The voltage of a street transformer is set by a knob with five positions 45° apart, the middle one straight up, and a fixed plate behind the knob must mark them and lock the knob in each, within 2° either way, against 2 N m. It lies on the tank's front plate round a 26 mm threaded neck, whose moulded key points straight down, is 3.7 mm wide and reaches 15.3 mm from the axis and 2.5 mm forward; a nut 36 mm across flats clamps it. The locking screw, an M5 in the knob, stands 27 mm from the axis and its tip stops 0.5 mm from the tank. It works outdoors under a hood, and 1,200 are made a year.

Marking and locking can share one flat plate, because the locking screw only needs something to stand in. I laser-cut it from 3 mm aluminium and anodise it against the weather.

Five notches, 5.5 mm wide, are cut in from the rim with their round ends centred 27 mm from the axis. The plate is 59 mm across, so the notch's sides run on about 2.4 mm past the screw's axis, where it bears on them. At 2 N m the screw pushes on them with 2,000 / 27 = 74 N.

A 3.9 mm keyway stops the plate from turning. The screw has 0.25 mm of play on each side, or 0.5°, and the key 0.1 mm at its smaller radius, or 0.4°. Together that is 0.9°, but the 26.2 mm bore also lets the plate shift 0.1 mm sideways on the neck. This lets it turn another 0.4° before the key stops it, and carries the top notch 0.2° further. The nut can clamp the plate anywhere in that play, so the knob can stand 1.5° off, within the 2° allowed. A 26.5 mm bore and a 4.2 mm keyway would go on more easily, but with them the knob could stand 2.9° off, 0.9° more than allowed.

The 3 mm thickness keeps the nut clear of the 2.5 mm key and gives the screw's tip 2.5 mm of metal. A line 0.3 mm deep marks each notch and runs out beyond the nut.

CAD program (build123d, mm):

```python
"""Tap dial. The index plate: keyed to the body, with a notch for the knob's locking screw at each position."""

from build123d import *

M26 = (26, 1.5)
M5_CLEAR = 5.5
TAP_STEP = 45
TAP_POSITIONS = 5
DIAL_T = 3
TAP_KEY = (4, 15.5)
DIAL_TICKS, DIAL_TICK_W = (19, 23.5), 0.6
INDEX_R = 27
DIAL_D = 59
TAP_ANGLES = [90 + (k - (TAP_POSITIONS - 1) / 2) * TAP_STEP for k in range(TAP_POSITIONS)]

with BuildPart() as dial:
    with BuildSketch():
        Circle(DIAL_D / 2)
        Circle(M26[0] / 2 + 0.1, mode=Mode.SUBTRACT)  # close on the neck, as a sideways shift turns the notches too
        Rectangle(TAP_KEY[0] - 0.1, TAP_KEY[1] + 0.5, align=(Align.CENTER, Align.MAX), mode=Mode.SUBTRACT)  # the key tapers from 4 at its root to 3.7 here
        with PolarLocations(DIAL_D / 2, TAP_POSITIONS, TAP_ANGLES[0], TAP_POSITIONS * TAP_STEP):
            SlotCenterToCenter(DIAL_D - 2 * INDEX_R, M5_CLEAR, mode=Mode.SUBTRACT)
    extrude(amount=DIAL_T)
    with BuildSketch(Plane.XY.offset(DIAL_T)):
        with PolarLocations(sum(DIAL_TICKS) / 2, TAP_POSITIONS, TAP_ANGLES[0], TAP_POSITIONS * TAP_STEP):
            Rectangle(DIAL_TICKS[1] - DIAL_TICKS[0], DIAL_TICK_W)
    extrude(amount=-0.3, mode=Mode.SUBTRACT)

result = dial.part
```
